We need 3,000 posts a year, two for each furnace, to hold the door's grip bar. One design should serve the left and the right end.

Measure from the door's front face. The bar is round, 14 mm in diameter and 134 mm long, and lies level with its axis 29 mm in front of the face. It has an M4 thread in its rear, 7 mm from each end. An M4 screw comes from inside the door, through a 2 mm backing plate and the 1 mm door skin, and has to pass through the post into that thread.

The post must fix the bar's height, stop it from sliding endways and cover its end face, with no edge that catches a glove. The user may pull up or down on the bar with 25 N, and all of it can fall on one post. The fingers' room between the posts should stay at 100 mm or more.

One screw has to hold bar, post and door together, so the post is a spacer with a seat. The seat is a half-round trough of 7 mm radius, open to the front: the bar is laid in, and the screw pulls it home. A 4.5 mm hole runs from the middle of the trough to the foot.

The post is 20 mm wide. The seat takes 14 mm, and a 6 mm cheek covers the bar's end and stops it endways. That leaves 134 - 2 x 14 = 106 mm for the hand. The height of 15 mm is just over the bar's, and the cheek ends in a round nose of 7.5 mm radius. That nose is round only in side view: left square, the rim of the cheek's outer face and the seat's lips, which are 0.5 mm thick, would still catch a glove. So the rim has a 1 mm radius along both sides and round the nose, and the other edges within the hand's reach are broken by 0.2 mm, which leaves each lip a flat of 0.3 mm. Only the edges that lie on the door or against the bar stay square.

A 25 N pull tries to tip the post over the edge of its foot. The screw holds it with 25 x 29 / 7.5 = 97 N, which is little for M4.

I mill it from aluminium 6061-T6; a 14 mm end mill, fed along the bar's axis from the seat's open end, cuts the trough and leaves its corner with the cheek square. From the front it would leave a radius there, and the bar's end would ride on it. The shape is symmetrical about its mid-height, so the same piece fits both ends.

CAD program (OpenSCAD, mm):

```openscad
// Handle standoff. The bar lies in the saddle, about z; the foot at +x stands on the door.

$fn = 96;

CLEAR = 4.5;
HANDLE_OUT = 29;
BAR_D = 14;
BAR_L = 134;
HANDLE_PITCH = 120;
STANDOFF_W = 20;
STANDOFF_H = 15;
CHEEK = 6;
RIM_R = 1;  // rim of the cheek's outer face
BREAK = 0.2;  // other edges within the hand's reach
eps = 0.01;

r = STANDOFF_H / 2;
saddle = STANDOFF_W - CHEEK;

// Side view, drawn in by the inset everywhere but at the foot
module outline(inset) {
    circle(r - inset);
    translate([0, inset - r]) square([HANDLE_OUT, 2 * (r - inset)]);
}

module slab(bottom, top) {
    translate([0, 0, bottom])
        linear_extrude(top - bottom) children();
}

module standoff() {
    difference() {
        union() {
            // cheek: outer rim rounded, inner rim broken
            hull() {
                for (a = [0 : 15 : 90])
                    slab(RIM_R * (1 - sin(a)) - STANDOFF_W, -saddle - BREAK)
                        outline(RIM_R * (1 - cos(a)));
                slab(RIM_R - STANDOFF_W, -saddle) outline(BREAK);
            }

            // body behind the bar: lips and inner end broken
            hull() {
                slab(-saddle - CHEEK / 2, -BREAK)
                    polygon([[0, r - BREAK], [0, BREAK - r], [BREAK, -r],
                             [HANDLE_OUT, -r], [HANDLE_OUT, r], [BREAK, r]]);
                slab(-saddle - CHEEK / 2, 0)
                    polygon([[BREAK, BREAK - r], [HANDLE_OUT, BREAK - r],
                             [HANDLE_OUT, r - BREAK], [BREAK, r - BREAK]]);
            }
        }

        // saddle, open towards -x, where the body ends at the bar's axis
        translate([0, 0, -saddle])
            linear_extrude(saddle + eps) circle(d = BAR_D);

        // screw hole
        translate([0, 0, -(BAR_L - HANDLE_PITCH) / 2])
            rotate([0, 90, 0])
                cylinder(d = CLEAR, h = 2 * HANDLE_OUT + 2 * eps, center = true);
    }
}

standoff();
```
